Design the right wing, winglet included, of a tailless drone with a span limit of 1.3 m. Coordinates: right is −x from the centre line, y aft of the nose, z above ground.

The root meets the body at x = −144, y = 145 to 406, toed in 0.06 mm per mm; there the section is 17 mm above and 13 mm below z = 34. At z = 37 it takes a 9 mm spar sleeve, x = −136 to −300 at y = 298; a 4 mm pin out to x = −178 at y = 207; and a locking tongue out to x = −153 at y = 252. A 320 × 10 × 0.8 mm strip continues the spar from (−214, 236), swept 31°. A separate cover closes the underside and brings the servo with its lead and plug. The plug, 22 × 7.8 × 2.6 mm, lies at y = 314, z = 37, from x = −124 to −146, with an 11 × 5 mm flange from x = −141 to −143; the lead runs on outboard at the same y to x = −259. The servo, 22.7 × 22.8 mm and 12.2 mm high, lies square to the elevon's hinge line, centred at (−290, 355, 38).

The elevon, 264 mm long, hinges on a line from (−250, 413, 42.6), swept 15° and rising 2.6°, on four 2.4 mm pins, 12 mm deep, at 26, 98, 170 and 242 mm. Lift reaches 20 N. We build 10,000 a year.

Twenty newtons of lift is carried by spar and strip; the moulding has to hold its section and pass the load to them. It's foam of 150 g/L, moulded with a 3 mm skin, open below for the cover, with 3 mm ribs every 38 mm from x = −180.

The leading edge sweeps back 33°, which puts the elevon far enough aft to control pitch without a tail. The chord falls to about 130 mm at x = −520. There the wing turns up into a winglet about 80 mm high, which does the work of a fin. Its outer face is at about 575 mm, inside the span limit.

Sleeve, pin, tongue and strip lie in seats open toward the joint, so they're all glued in from below before the cover goes on. The elevon's cut-out leaves 1.5 mm at each end. Foam blocks take the four hinges; their 2.5 mm holes are drilled in a jig after moulding, because they run across the tool's opening.

The model, in build123d:

```python
"""Right wing."""

import functools
import math
from itertools import accumulate
from build123d import *

DATUM = 34  # height of the root chord over the floor
ROOT_X, ROOT_Y, TOE = 144, 145, 0.06  # the wing seam at the leading edge, and how far it runs inward a mm
TOE_END = 500  # the ribs are parallel from here outward
EDGE = 3  # trailing edge
WING_ROWS = [  # x, z, cant; y of nose and crest; thickness above and below; y and rise of the tail
    (ROOT_X, 0, 0, ROOT_Y, 236, 17, 13, 406, 0),
    (163, 0, 0, 159, 246, 17, 13, 423, 2),
    (188, 1, 0, 177, 260, 16, 12, 466, 6),
    (215, 2, 0, 195, 274, 16, 12, 467, 5),
    (260, 4, 0, 225, 299, 15, 11, 463, 0),
    (390, 10, 0, 309, 365, 12, 9, 493, 2),
    (520, 16, 0, 392, 430, 10, 6, 523, 4),
    (547, 19, 25, 407, 443, 9, 5, 532, 4),
    (560, 34, 66, 420, 454, 8, 5, 544, 4),
    (566, 59, 80, 440, 470, 6, 5, 559, 3),
    (571, 97, 80, 472, 497, 4, 4, 576, 3),
]
WING_RIBS = 49
TIP_ROUND = [(458, 116), (472, 127), (496, 133)]  # the winglet's upper front corner, seen from the side
DRAFT, FOAM_DRAFT, RIB_DRAFT = 1, 2, 0.5
GLUE = 0.1
SKIN = 3
SPLIT = 37  # joint of the upper and lower mouldings
SPAR_Y = 298
SLEEVE_D = 9
SLEEVE_X = 136
SLEEVE_L = 164
PIN_Y, PIN_D, PIN_X, PIN_L = 207, 4, 110, 68
LOCK_X = 115
LOCK_Y = 252
TONGUE_L = 38
TONGUE_W = 14
TONGUE_T = 3.5
ANCHOR_L = 7
ANCHOR_W = 26
LEAD_Y, LEAD_SIZE = 314, (10, 5)  # notches in the ribs for the servo's lead
PLUG_X = 124
PLUG_SIZE = (22, 7.8, 2.6)
FLANGE_X, FLANGE_SIZE = 141, (2, 11, 5)  # the plug's anchor in the foam
JOINT_X, JOINT_RISE = 230, 3  # the joint with the cover is level as far as this, then follows the dihedral
WING_COVER = [(120, 137), (160, 166), (257, 234), (532, 409), (532, 482), (508, 475), (252, 407), (190, 412), (160, 388), (120, 364)]
WING_HOLLOW = [(147, 160), (160, 170), (211, 205), (211, 210), (257, 241), (529, 416), (529, 478), (508, 472), (252, 404), (191, 409), (161, 385), (135, 366)]
RIB_X, RIB_PITCH, RIB_COUNT = 180, 38, 9
WING_FRAMES = [*((RIB_X + k * RIB_PITCH, 320, 400, SKIN, 90) for k in range(RIB_COUNT)),
               (142, SPAR_Y, 14, 15, 0), (298, SPAR_Y - 6, 16, 27, 0), (175, PIN_Y, 10, 9, 0), (146, LOCK_Y, 20, 31, 0), (141, LEAD_Y - 1, 16, 19, 0)]
SERVO_PADS = {1: (23, -67, 14, 14), -1: (29, -72, 52, 58)}  # over and round the servo, from the hinge line
STRIP_AT, STRIP_L, STRIP_H, STRIP_T, STRIP_SWEEP, STRIP_RISE = (214, 236.5, 32.5), 320, 10, 0.8, 31, 2.3  # the outer spar, which three ribs and a block tie to the tube
HINGE_AT, HINGE_SWEEP, HINGE_RISE, ELEVON_L = (250, 413, 42.6), 15, 2.6, 264
END_GAP = 1.5
HINGE_GAP = 0.4
HINGES = (26, 98, 170, 242)
HINGE_HOLE = 2.5
HINGE_DEPTH = 12.5
RUNNER_X = 60
LINK_X, SERVO_Y, SERVO_Z = 42, -72, -5.6
ARM_MID = 14.25
SERVO_L = 22.8
SERVO_W = 12.2
SERVO_EARS = 32.3
SERVO_EAR_T = 2.5
SERVO_UP = 6.8
SERVO_DOWN = 15.9
SERVO_AXIS = 6.1
LID_L = 46
LID_W = 52
LID_X = -13
LID_R = 4
LID_SCREWS = [(-18.5, 22), (-18.5, -22)]
DOWEL_L = 7
DOWEL_HEAD = 8
BOSS_D = 5
ON = (Align.CENTER, Align.CENTER, Align.MIN)


def level(z):
    return Plane.XY.offset(z)


def hinge_frame(side):
    """X along the hinge line toward +x, Y aft, Z up, from the elevon's inner end. side: 1 left, -1 right."""
    x, y, z = HINGE_AT
    return Pos(side * x, y, z) * Rot(0, 0, side * HINGE_SWEEP) * Rot(0, -side * HINGE_RISE, 0)


def lid_frame(side):
    """The servo cover's inner face, under the arm, with X outboard."""
    return hinge_frame(side) * Pos(side * LINK_X, SERVO_Y, SERVO_Z - SERVO_W / 2) * Rot(0, 0, 90 - 90 * side)


def strip_frame(side):
    x, y, z = STRIP_AT
    return Pos(side * x, y, z) * Rot(0, 0, 90 - side * (90 - STRIP_SWEEP)) * Rot(0, -STRIP_RISE, 0)


def between(rows, keys, key):
    """The row at key, on curves that pass through the given rows and never overshoot them."""
    rates = [[(v - u) / (q - p) for u, v in zip(a, b)] for a, b, p, q in zip(rows, rows[1:], keys, keys[1:])]
    slopes = [rates[0], *([2 * p * q / (p + q) if p * q > 0 else 0 for p, q in zip(a, b)] for a, b in zip(rates, rates[1:])), rates[-1]]
    k = max(0, min(sum(key >= v for v in keys) - 1, len(rows) - 2))
    h = keys[k + 1] - keys[k]
    t = (key - keys[k]) / h
    return [(1 + 2 * t) * (1 - t) ** 2 * a + t * (1 - t) ** 2 * h * p + t * t * (3 - 2 * t) * b + t * t * (t - 1) * h * q
            for a, b, p, q in zip(rows[k], rows[k + 1], slopes[k], slopes[k + 1])]


def fall(s):
    return s * s * (1.4 - 0.4 * s)


def flank(nose, crest, tail):
    """One side of an aerofoil: a quarter ellipse to its crest, then a cubic to its tail."""
    front = [(crest[0] + (nose[0] - crest[0]) * math.cos(a), nose[1] + (crest[1] - nose[1]) * math.sin(a)) for a in map(math.radians, range(15, 91, 15))]
    rear = [(crest[0] + (tail[0] - crest[0]) * s, crest[1] + (tail[1] - crest[1]) * fall(s)) for s in (0.24, 0.45, 0.64, 0.82, 1)]
    return front + rear


def aerofoil(place, nose, crest, keel, tail, edge):
    outline = (*flank(nose, crest, (tail[0], tail[1] + edge / 2))[::-1], nose, *flank(nose, keel, (tail[0], tail[1] - edge / 2)))
    points = [place(*p) for p in outline]
    return Face(Wire([Edge.make_spline(points, parameters=list(range(len(points)))), Edge.make_line(points[-1], points[0])]))


def rib(x, z, toe, cant):
    """Places a rib's (y, height) in the aircraft."""
    a = math.radians(cant)
    return lambda y, h: Vector(x - toe * (y - ROOT_Y) - h * math.sin(a), y, DATUM + z + h * math.cos(a))


def wing_ribs():
    run = [0, *accumulate(math.dist(a[:2], b[:2]) for a, b in zip(WING_ROWS, WING_ROWS[1:]))]
    rows = [between(WING_ROWS, run, run[-1] * k / (WING_RIBS - 1)) for k in range(WING_RIBS)]
    return [(rib(x, z, TOE * max(0, TOE_END - x) / (TOE_END - ROOT_X), cant), (nose, 0), (crest, top), (crest, -bottom), (tail, rise), EDGE)
            for x, z, cant, nose, crest, top, bottom, tail, rise in rows]


def cored(rib, upper, lower, ahead):
    """The inside of a rib's skin, which ends where the section is little more than two skins thick."""
    place, nose, crest, keel, tail, edge = rib
    run = min(0.98, (1 - max(0, upper + lower + 1.5 - edge) / (crest[1] - keel[1] - edge)) ** 0.6)
    y = crest[0] + (tail[0] - crest[0]) * run
    top, bottom = (z + (tail[1] + way * edge / 2 - z) * fall((y - start) / (tail[0] - start)) for (start, z), way in ((crest, 1), (keel, -1)))
    top, bottom = top - upper, bottom + lower
    return place, (nose[0] + ahead, nose[1]), (crest[0], crest[1] - upper), (keel[0], keel[1] + lower), (y, (top + bottom) / 2), top - bottom


def lofted(ribs):
    with BuildPart() as skin:
        loft([aerofoil(*r) for r in ribs])
    return skin.part


@functools.cache
def wing_skin():
    return lofted(wing_ribs())


@functools.cache
def wing_core(wall=SKIN):
    return lofted([cored(r, wall, wall, 1.5 * wall) for r in wing_ribs() if r[0](*r[1]).X < 542])


def prism(plane, outline, depth, taper=0, corner=0):
    with BuildPart() as part:
        with BuildSketch(plane) as plan:
            Polygon(*outline, align=None)
            if corner:
                fillet(plan.vertices(), corner)
        extrude(amount=depth, dir=plane.z_dir, taper=taper)
    return part.part


def pocket(at, length, width, depth, taper=FOAM_DRAFT, corner=1):
    """A rounded box from its floor at `at`, opening up (depth > 0) or down."""
    with BuildPart() as part:
        with BuildSketch(Plane(at if depth > 0 else at * Rot(180, 0, 0))):
            RectangleRounded(length, width, corner) if corner else Rectangle(length, width)
        extrude(amount=abs(depth), taper=-taper)
    return part.part


def bore(x, y, diameter, length):
    """A round seat along x, on the joint of the mouldings."""
    return Solid.make_cylinder(diameter / 2, length, Plane((x, y, SPLIT), (0, 0, 1), (1, 0, 0)))


def joint_z(x):
    return SPLIT + max(0, abs(x) - JOINT_X) * math.tan(math.radians(JOINT_RISE))


def plan_prism(outline, start, way, depth, taper, corner=0):
    """A plan drawn up (way = 1) or down (-1) from the height `start`."""
    return prism(level(start) if way > 0 else level(start).reverse(), [(x, way * y) for x, y in outline], depth, taper, corner)


def hollow(core, outline, ribs, way):
    """The room between the skins, less the ribs of the upper (way = 1) or lower (-1) moulding."""
    with BuildPart() as room:
        add(core)
        add(plan_prism(outline, SPLIT + 8 - way * 16, way, 75, RIB_DRAFT, 2), mode=Mode.INTERSECT)
        add([pocket(Pos(x, y, joint_z(x) - way * 4) * Rot(0, 0, turn), length, width, way * 70, RIB_DRAFT, 0) for x, y, length, width, turn in ribs], mode=Mode.SUBTRACT)
    return room.part


def lead_way(x, length):
    return Pos(x, LEAD_Y, SPLIT) * Box(length, *LEAD_SIZE, align=(Align.MIN, Align.CENTER, Align.CENTER), mode=Mode.PRIVATE)


def cover_rebate():
    tip = WING_ROWS[-1][0]
    under_joint = prism(Plane.XZ.offset(-600), [(0, 0), (tip, 0), (tip, joint_z(tip)), (JOINT_X, SPLIT), (0, SPLIT)], 600)
    return plan_prism(WING_COVER, joint_z(tip) + 1, -1, 45, -DRAFT, 6) & under_joint


def wing_hollows(way):
    """The room and the seats inside the left wing (way = 1) or its cover (-1)."""
    servo = hinge_frame(1) * Pos(LINK_X - ARM_MID, SERVO_Y, SERVO_Z + SERVO_W / 2 + GLUE)
    aft, tall = SERVO_L / 2 - SERVO_AXIS, SERVO_UP + SERVO_DOWN
    pads = [SERVO_PADS[way], (RUNNER_X, -26, SKIN, 40), *((x, -10, 9, 12) for x in HINGES if way > 0)]
    pads = [(*tuple((hinge_frame(1) * Pos(x, y, 0)).position)[:2], length, width, HINGE_SWEEP) for x, y, length, width in pads]
    plug_seat = lambda x, size: pocket(Pos(x + size[0] / 2, LEAD_Y, SPLIT + way * (size[2] / 2 + GLUE)), size[0] + 2 * GLUE, size[1] + 2 * GLUE, -way * 4, corner=0)
    lead_x = PLUG_X + PLUG_SIZE[0]
    seats = [
        hollow(wing_core(), WING_HOLLOW, WING_FRAMES + pads, way),
        bore(ROOT_X - 24, SPAR_Y, SLEEVE_D + GLUE, SLEEVE_X + SLEEVE_L - ROOT_X + 24), bore(PIN_X, PIN_Y, PIN_D + GLUE, PIN_L),
        plug_seat(PLUG_X, PLUG_SIZE), plug_seat(FLANGE_X, FLANGE_SIZE), lead_way(lead_x, RIB_X + 2 * RIB_PITCH + SKIN - lead_x),
        pocket(strip_frame(1) * Pos(STRIP_L / 2, 0, (STRIP_H + way * (STRIP_H + 2 * GLUE)) / 2), STRIP_L + 1, STRIP_T + 2 * GLUE, -way * STRIP_H, FOAM_DRAFT, 0),
        pocket(servo * Pos(SERVO_UP - tall / 2, aft, 0), tall + 2 * GLUE, SERVO_L + 2 * GLUE, -20, DRAFT, 0.5),
    ]
    if way > 0:
        return [
            *seats, pocket(Pos(LOCK_X + TONGUE_L / 2, LOCK_Y, SPLIT + TONGUE_T + GLUE), TONGUE_L, TONGUE_W + 2 * GLUE, -5),
            pocket(Pos(LOCK_X + TONGUE_L - ANCHOR_L / 2 + GLUE, LOCK_Y, SPLIT + TONGUE_T + GLUE), ANCHOR_L + 4 * GLUE, ANCHOR_W + 2 * GLUE, -5),
        ]
    return [
        *seats, pocket(Pos(JOINT_X + 30, SPAR_Y, SPLIT - 0.2), 2 * (SLEEVE_X + SLEEVE_L - JOINT_X - 30) + GLUE, SLEEVE_D + 2 * GLUE, 10, corner=0),
        pocket(servo * Pos(SERVO_EAR_T / 2, aft, 0), SERVO_EAR_T + 2 * GLUE, SERVO_EARS + 2 * GLUE, -20, DRAFT, 0.5),
        pocket(servo * Pos(SERVO_UP + 5, 1, 0), 13, 23, -20, DRAFT), pocket(servo * Pos(-SERVO_DOWN + 3, -12, 0), 9, 14, -20, DRAFT),
        pocket(lid_frame(1) * Pos(LID_X, 0, 0), LID_L + 0.4, LID_W + 0.4, -8, 3, LID_R + 0.2),
        *(pocket(lid_frame(1) * Pos(*spot, DOWEL_L), DOWEL_HEAD + 2 * GLUE, DOWEL_HEAD + 2 * GLUE, 6, corner=0) for spot in LID_SCREWS),
        *(lid_frame(1) * Pos(*spot, -1) * Cylinder(BOSS_D / 2 + 2 * GLUE, DOWEL_L + 2, align=ON, mode=Mode.PRIVATE) for spot in LID_SCREWS),
    ]


def elevon_gap():
    with BuildPart() as part:
        with BuildSketch(Plane(hinge_frame(1))):
            with Locations((ELEVON_L / 2, 40 - HINGE_GAP)):
                Rectangle(ELEVON_L + 2 * END_GAP, 80)
        extrude(amount=30, both=True)
    return part.part


def wing_drillings():
    """Where each hinge's hole begins in the left wing, with Z along the drill."""
    return [hinge_frame(1) * Pos(x, 0, 0) * Rot(90, 0, 0) for x in HINGES]


def drilled(moulding, places):
    with BuildPart() as part:
        add(moulding)
        with Locations(*places):
            Cylinder(HINGE_HOLE / 2, HINGE_DEPTH, align=ON, mode=Mode.SUBTRACT)
    return part.part


@functools.cache
def wing_moulding():
    hollows = [elevon_gap(), cover_rebate(), *wing_hollows(1)]
    with BuildPart() as wing:
        add(wing_skin())
        with BuildSketch(Plane.YZ.offset(TOE_END)):
            with BuildLine():
                ThreePointArc(*TIP_ROUND)
                Polyline(TIP_ROUND[-1], (TIP_ROUND[0][0], TIP_ROUND[-1][1] + 20), TIP_ROUND[0])
            make_face()
        extrude(amount=100, both=True, mode=Mode.SUBTRACT)
        for room in hollows:
            add(room, mode=Mode.SUBTRACT)
    return wing.part


@functools.cache
def make_left_wing():
    return drilled(wing_moulding(), wing_drillings())


left = make_left_wing()

with BuildPart() as part:
    add(mirror(left, Plane.YZ, mode=Mode.PRIVATE))

result = part.part
```
